To keep the jaw of a wooden claw nearly parallel as it closes, a second link ties it to the frame beside the crank. Its two parallel axes are 42.5 mm apart, both on steel pins of 2.3 mm. It turns freely on the frame's pin through about 68°. At the jaw it must hold the pin fast while the jaw turns on it, and a ring pushed on behind must cover grooves that begin 3.65 mm from the pin's entry face. The jaw lies over the link, with their mid-planes 3.1 mm apart. The link works in tension, with up to 63 N when a pupil presses with full force and the jaws are blocked wide open. Conditions are those of a classroom, with occasional drips, and 40,000 are needed a year.

A link that is only pulled can be the plainest part of the kit: a straight bar with round ends, laser-cut from 3 mm plywood.

It is 8.5 mm wide. The smallest section is at the free-running hole, where (8.5 − 2.5) × 3 = 18 mm² carries 63 N at 3.5 MPa. The weakest is at the jaw's pin. The jaw pulls 3.1 mm off the link's mid-plane, and the tight pin bends the link with 63 × 3.1 = 195 N·mm. On (8.5 − 2.2) × 3² / 6 = 9.5 mm³ that makes 21 MPa, or 24 MPa with the pull itself. The kit's basswood breaks at about 60 MPa along the grain but at only a few across it, so every link must be cut with the sheet's face grain along the bar. The pin presses on the wood with 63 / (2.3 × 3) = 9 MPa on average, and a wider link would gain nothing there. In the tight hole the 195 N·mm add 6 × 195 / (2.3 × 3²) = 57 MPa at the edges, 66 MPa in all, and basswood crushes at about 33 MPa even along the grain. At full force the edges therefore give, and the pin leans until its head and the ring stop it. Whether it is still fast afterwards is open: some joints must be pulled with 63 N before the links are cut in number. If a pin works loose, it needs a shoulder that bears on the link, and the jaw a wider hole to suit.

The frame end is 2.5 mm, which gives 0.2 mm of play for easy turning. The jaw end is 2.2 mm, 0.1 mm under the pin, and is held to ±0.075 mm because the grip depends on it. The sheet's 3 mm also ends short of the pin's grooves, so the ring can settle into them.

The part in FreeCAD (millimetres):

```python
"""Straight link."""

import FreeCAD as App
import Part
from FreeCAD import Vector

PLY = 3
TAIL_D = 2.3
RUNNING_PLAY = 0.2
RUNNING_HOLE = TAIL_D + RUNNING_PLAY
TIGHT_HOLE = TAIL_D - 0.1
LINK_W = 8.5
STRAIGHT_L = 42.5

r = LINK_W / 2
outline = Part.Wire([
    Part.LineSegment(Vector(0, -r, 0), Vector(STRAIGHT_L, -r, 0)).toShape(),
    Part.Arc(Vector(STRAIGHT_L, -r, 0), Vector(STRAIGHT_L + r, 0, 0), Vector(STRAIGHT_L, r, 0)).toShape(),
    Part.LineSegment(Vector(STRAIGHT_L, r, 0), Vector(0, r, 0)).toShape(),
    Part.Arc(Vector(0, r, 0), Vector(-r, 0, 0), Vector(0, -r, 0)).toShape(),
])
link = Part.Face(outline).extrude(Vector(0, 0, PLY))
link = link.cut(Part.makeCylinder(RUNNING_HOLE / 2, PLY + 2, Vector(0, 0, -1)))  # at the frame
link = link.cut(Part.makeCylinder(TIGHT_HOLE / 2, PLY + 2, Vector(STRAIGHT_L, 0, -1)))

result = link
Part.show(result)
```
